- A robot's 2 mm sheet lid is lifted by gas springs. This part leads the left spring's push, 80 N and up to 92 N when compressed, into the lid and stiffens the sheet.
- Datum: the lid's underside, x down the lid from the hinge axis, y left from the middle.
- Spring pivot: x = 70.2, 26 mm below the underside. An 8 mm shoulder screw with an M6 end carries the eye. Its shoulder starts at y = 261.4, on a 1.6 mm washer, and the eye's middle is at about y = 266.4.
- One M5 screw comes down through the lid at x = 70.2, y = 230.
- The lid's notch for a hood ends at y = 181. Its rear flange ends at x = 5, and a lamp lead passes through at x = 257, y = 255.
- Damp, sheltered. 20 a year.

An angle does both jobs: a flange against the lid and a web hanging beside the spring. I bend it once from 2 mm 5052-H32.

The washer fixes the web's outer face at y = 259.8. The web is 18 mm deep, enough to stiffen the sheet, and drops only at the pivot into an ear of 9 mm radius round a 6.6 mm hole. The spring pushes 7.6 mm beside the web's middle, which bends the ear with 0.7 N m. Across the hole that is 699 / 7.6 = 92 MPa.

The flange runs in to y = 218, past the lid's screw, and takes a press-in M5 nut in a 6.4 mm hole at the same x as the pivot. One screw can't tie down 219 mm of rib, so the flange's 42 mm width also serves as a glue face.

It runs from x = 16 to 236, between the lid's rear flange and the lamp lead.

The part in FreeCAD (millimetres):

```python
"""Lid rib left."""

import math

import FreeCAD as App
import Part
from FreeCAD import Vector


def cos(degrees):
    return math.cos(math.radians(degrees))


def tan(degrees):
    return math.tan(math.radians(degrees))


SHEET = 2  # every inside bend radius is one thickness
CLEAR = {2.5: 2.9, 3: 3.4, 4: 4.8, 5: 5.8, 6: 6.6, 8: 9, 10: 11}  # ISO 273; coarse for M4 and M5, which join bent sheets
CLINCH = {3: (4.2, 6.3, 1.5), 4: (5.4, 7.9, 2), 5: (6.4, 8.7, 2), 6: (8.7, 11, 4)}  # hole, body, height
WASHER_M6 = (6.4, 12, 1.6)  # ISO 7089
BAY_W = 275
HINGE_X = 115
KNUCKLE_R = 4
LID_SLOPE = 11.5
STAY_X, STAY_SCREW_Y = 183, 230
STAY_PIN = 26
STAY_EAR = 9
PIVOT_L = 10
RIB_X = (130, 345)
RIB_H = 18
RIB_Y = BAY_W - SHEET - 2 * WASHER_M6[2] - PIVOT_L


def down_lid(x):
    """How far down the lid, from its pin, the place x lies."""
    return (x - HINGE_X) / cos(LID_SLOPE) + KNUCKLE_R * tan(LID_SLOPE)


def strip(x, y_web, y_flange, depth, t=SHEET):
    """The section of a bent sheet: a web down from z = 0 and a flange along it, in the plane at x."""
    bend_y, bend_z = y_web - 2 * t, -2 * t

    def on_bend(r):
        return Vector(x, bend_y + r * cos(45), bend_z + r * cos(45))

    outside = Part.Arc(Vector(x, y_web, bend_z), on_bend(2 * t), Vector(x, bend_y, 0)).toShape()
    flange = Part.makePolygon([
        Vector(x, bend_y, 0),
        Vector(x, y_flange, 0),
        Vector(x, y_flange, -t),
        Vector(x, bend_y, -t),
    ])
    inside = Part.Arc(Vector(x, bend_y, -t), on_bend(t), Vector(x, y_web - t, bend_z)).toShape()
    web = Part.makePolygon([
        Vector(x, y_web - t, bend_z),
        Vector(x, y_web - t, -depth),
        Vector(x, y_web, -depth),
        Vector(x, y_web, bend_z),
    ])
    return Part.Face(Part.Wire([outside] + flange.Edges + [inside] + web.Edges))


start, end, pin, depth = *map(down_lid, RIB_X), down_lid(STAY_X), STAY_PIN + STAY_EAR + 1
rib = strip(start, RIB_Y, STAY_SCREW_Y - 12, depth).extrude(Vector(end - start, 0, 0))

outline = Part.makePolygon([
    Vector(pin + STAY_EAR, 0, -STAY_PIN),
    Vector(pin + 2 * STAY_EAR, 0, -RIB_H),
    Vector(end, 0, -RIB_H),
    Vector(end, 0, 0),
    Vector(start, 0, 0),
    Vector(start, 0, -RIB_H),
    Vector(pin - 2 * STAY_EAR, 0, -RIB_H),
    Vector(pin - STAY_EAR, 0, -STAY_PIN),
])
ear = Part.Arc(
    Vector(pin - STAY_EAR, 0, -STAY_PIN),
    Vector(pin, 0, -STAY_PIN - STAY_EAR),
    Vector(pin + STAY_EAR, 0, -STAY_PIN),
).toShape()
profile = Part.Face(Part.Wire(outline.Edges + [ear]))
rib = rib.common(profile.extrude(Vector(0, BAY_W, 0)))

rib = rib.cut(Part.makeCylinder(CLEAR[6] / 2, BAY_W, Vector(pin, 0, -STAY_PIN), Vector(0, 1, 0)))
rib = rib.cut(Part.makeCylinder(CLINCH[5][0] / 2, SHEET, Vector(pin, STAY_SCREW_Y, -SHEET)))

result = rib.removeSplitter()
Part.show(result)
```
